- Connects a suction hose to flat sheet metal, airtight, in two places of a floor robot.
- Place one: under a steel deck, round a 27 mm hole.
- Place two: on top of a moving squeegee arm, round a 20 mm hole. The arm is a channel; its flat floor is 40 mm wide and 65.8 mm long between the bends, with the hole in the middle.
- Hose: corrugated, with soft cuffs of 22 mm bore, gripping 20 mm. It bends as the arm rises 24 mm.
- O-rings of 36 × 1.5 mm are already in stock.
- Suction up to 15 kPa. Dirty water and air pass through.
- One design for both places: 6,000 a year.

With one part for both holes, the seal must lie outside the larger one. The stock 36 mm O-ring does, with more than 4 mm of metal inside it. Outside it the arm is tight: the ring is 39 mm across on 40 mm of sheet, which leaves 0.5 mm on each side. The screws' play in port and arm can use that up, but the line on which the ring bears, 37.5 mm across, still keeps 0.75 mm from the edge. So it seals, if the arm's edges are free of burrs. Its groove is 1.15 mm deep, so the 1.5 mm cord is squeezed by 0.35 mm, or 23 %.

The flange is 42 × 64 mm and 3 mm thick. It fits between the arm's bends, and overhangs the arm's floor by 1 mm on each side, which does no harm. Two M4 screws stand 52 mm apart, outside the ring, so they need no seal of their own.

The spigot is 23.8 mm thick at its foot and narrows to 23.3 mm, so the 22 mm cuff stretches by 6 % just behind the tip and by nearly 8 % when it is pushed home. A square tip would be 1.3 mm too thick for the cuff to start on, so the tip's outer edge has a chamfer 1 mm deep and 2 mm long, which brings it down to 21.3 mm. The spigot is 25 mm long, and the 23 mm behind the chamfer are still more than the cuff's 20 mm grip. The bore is 19 mm at the flange and 18.4 mm at the hose, which leaves walls of about 2.4 mm, and 1.4 mm at the end of the chamfered tip. That suits moulding in ABS, and draft and grip taper run the same way.

The part in FreeCAD (millimetres):

```python
"""Wet port."""

import math
import FreeCAD as App
import Part
from FreeCAD import Vector

WET_BORE = 22
O_RING_D = 36
O_RING_CORD = 1.5
O_RING_GROOVE = (2, 1.15)


def tan(angle):
    return math.tan(math.radians(angle))


def rod(d, z0, z1, draft):
    """A round bar along the z axis, d across at z0, which narrows by draft toward z1."""
    length = abs(z1 - z0)
    return Part.makeCone(d / 2, d / 2 - length * tan(draft), length, Vector(0, 0, z0), Vector(0, 0, z1 - z0))


def holes(places, d, depth=12):
    """Holes along the screws at those places."""
    return [Part.makeCylinder(d / 2, depth + 0.5, p - Vector(0, 0, depth)) for p in places]


def rounded(w, h, r, z):
    x, y = w / 2, h / 2
    k = r * (1 - math.sqrt(0.5))
    points = [Vector(u, v, z) for u, v in [
        (r - x, -y), (x - r, -y), (x - k, k - y),
        (x, r - y), (x, y - r), (x - k, y - k),
        (x - r, y), (r - x, y), (k - x, y - k),
        (-x, y - r), (-x, r - y), (k - x, k - y),
    ]]
    edges = []
    for i in range(0, 12, 3):
        start, end, middle = points[i:i + 3]
        edges.append(Part.LineSegment(start, end).toShape())
        edges.append(Part.Arc(end, middle, points[(i + 3) % 12]).toShape())
    return Part.Wire(edges)


def tub(w, h, r, z0, z1, draft):
    """A rounded box, w x h at z0, which narrows by draft toward z1."""
    less = abs(z1 - z0) * tan(draft)
    return Part.makeLoft([rounded(w, h, r, z0), rounded(w - 2 * less, h - 2 * less, r - less, z1)], True, True)


PORT_SCREWS = [Vector(0, -26, 3), Vector(0, 26, 3)]
bore = WET_BORE

r, (width, depth) = (O_RING_D + O_RING_CORD) / 2, O_RING_GROOVE
groove = Part.makeCone(r + width / 2 + 0.03, r + width / 2 - 0.03, depth).cut(
    Part.makeCone(r - width / 2 - 0.03, r - width / 2 + 0.03, depth))

part = tub(42, 64, 18, 0, 3, 0.5)
spigot = rod(bore + 1.8, 3, 28, 0.6).common(rod(bore - 0.7, 28, 0, -26.6))  # it stretches the hose's cuff, which starts on the chamfered tip
part = part.fuse(spigot).removeSplitter()
for tool in [rod(bore - 3, 0, 28, 0.6), groove, *holes(PORT_SCREWS, 4.5)]:
    part = part.cut(tool)

result = part
Part.show(result)
```
